We need a dark cover plate for a lock on a camera unit. When the lock is shut it must hide a red indicator; when it is open, red must show on the left of the button.

Take the button's centre as origin, x to the right and y up. The indicator is a shell 40 mm wide and 25 mm high, its outside curved at 46.4 mm about an upright axis. It has two 2.1 mm holes at x = 15, y = ±8, about 1.7 mm deep there. The glossy button is 19.4 mm across. All three swing together, 4.2° to each side, behind a slot of 27 × 20 mm in the wall; the wall's inside is 49 mm from the axis at its nearest.

The plate gets fingertips and grit but no real load. 3,000 a year.

The plate follows the indicator's curve, 46.4 mm inside and 47.7 mm outside. That is 1.3 mm thick and leaves 1.3 mm to the wall, so it doesn't scrape as it swings.

With the lock shut, the slot's right end lies about 17 mm (13.5 + 3.4) from the button's centre. The plate runs on to 20 mm, so no red shows there. On the left it stops at x = −4 and leaves the indicator bare. It has the indicator's full height of 25 mm.

A 19.6 mm opening surrounds the button with 0.1 mm of gap, and leaves two arms 2.7 mm wide above and below it.

Two 2 mm pegs, about 1.3 mm long, place it in the indicator's holes without reaching through; glue holds it, since nothing pulls on it. It is moulded in ABS with a matt face, so that the glossy button stands out.

The model, in build123d:

```python
"""Lock slider. The matt plate that covers the red indicator (SHUTTER below) to the right of the button.

x and y start at the button's centre; z points outward, and z = 0 lies 39 mm (ARM_R) from the axis of the swing.
"""

import math
from build123d import *

BUTTON_D = 19.4
BUTTON_R = 48.5
SHUTTER_R = 46.4
SHUTTER_W = 40
SHUTTER_H = 25
SLIDER_T, SLIDER_FROM = 1.3, -4
ARM_R = 39
SLIDER_PEG_X, SLIDER_PEG_Y, SLIDER_PEG_D = 15, 8, 2
DOWN = (Align.CENTER, Align.CENTER, Align.MAX)


def drum(radius, centre_z):
    """A long cylinder along y, which gives a panel its curve."""
    with BuildPart() as solid:
        with Locations((0, 0, centre_z)):
            Cylinder(radius, 200, rotation=(90, 0, 0))
    return solid.part


under = math.sqrt(SHUTTER_R**2 - SLIDER_PEG_X**2) - ARM_R
with BuildPart() as slider:
    with BuildSketch():
        RectangleRounded(SHUTTER_W, SHUTTER_H, 2)
        with Locations((SLIDER_FROM, 0)):
            Rectangle(SHUTTER_W, 2 * SHUTTER_H, align=(Align.MAX, Align.CENTER), mode=Mode.SUBTRACT)
        Circle(BUTTON_D / 2 + 0.1, mode=Mode.SUBTRACT)
    extrude(amount=BUTTON_R - ARM_R)
    add(drum(SHUTTER_R + SLIDER_T, -ARM_R), mode=Mode.INTERSECT)
    add(drum(SHUTTER_R, -ARM_R), mode=Mode.SUBTRACT)
    with Locations((SLIDER_PEG_X, SLIDER_PEG_Y, under + 0.6), (SLIDER_PEG_X, -SLIDER_PEG_Y, under + 0.6)):
        Cylinder(SLIDER_PEG_D / 2, 1.9, align=DOWN)

result = slider.part
```
